Crews lock a drone's folding arms by hand, without tools. Your part turns an M4 x 45 button-head bolt, threaded to its head, into a hand screw. It sits under the frame's lower plate with the bolt pointing up.

Take the plate's underside as datum. The bolt must stand 40 mm above it when tight. Its head, 7.6 mm across and 2.2 mm high, should not stick out below. Bolt and knob must turn as one, in both directions, over ten turns. The top face bears on the plate round a 6.1 mm slot.

As the arm folds, the knob hangs ten turns, or 7 mm, lower. A fixed neighbour then comes within 9 mm of the bolt's axis at the knob's height, and within 7.2 mm in the first 4 mm under the plate. The joint needs 375 N of clamp force. Fingers may be cold or gloved. Yearly need: 3,500.

At a friction of 0.15, clamping 375 N takes about 0.42 x 375 = 158 N mm in the M4 thread. The knob's face rubs on the plate at a mean radius of 5.3 mm and adds 0.15 x 375 x 5.3 = 298 N mm, which makes 456 N mm. On a 16 mm knob that is 57 N at the rim, or 28 N each from thumb and finger. If the knurl grips with a friction of 0.5, they must pinch with 57 N: bare fingers can, but cold or gloved ones have little to spare. A larger knob would soon meet the neighbour at 9 mm; this one leaves 1 mm.

I turn it from 6061 bar, knurl it and anodise it. It is 9 mm high. The top 2 mm are reduced to 14 mm, which gives a flat bearing face well wider than the slot.

The bolt is screwed through an M4 thread until its head seats 5 mm below the top face, so 40 of its 45 mm stand above. Thread lock makes the two turn together. An 8 mm counterbore, 4 mm deep, sinks the 2.2 mm head and leaves its socket open for a key if the screw ever sticks.

The part in CadQuery (millimetres):

```python
"""Lock knob. Knurled; it is screwed up to its bolt's head with thread lock, and the two turn as a thumb screw.

Drawn upside down: the face that bears on the plate lies at z = 0, and z runs down from the plate.
"""

import cadquery as cq

KNOB_SEAT = 5

LOCK_KNOB = [(7, 0), (7, 2), (7.5, 2), (8, 2.5), (8, 8.5), (7.5, 9)]

knob = (
    cq.Workplane("XZ")
    .polyline(LOCK_KNOB + [(0, LOCK_KNOB[-1][1]), (0, LOCK_KNOB[0][1])])
    .close()
    .revolve(360, (0, 0), (0, 1))
    .faces(">Z")
    .workplane(origin=(0, 0, 0))
    .cboreHole(2 * 2, 2 * 4, LOCK_KNOB[-1][1] - KNOB_SEAT)
)

result = knob
```
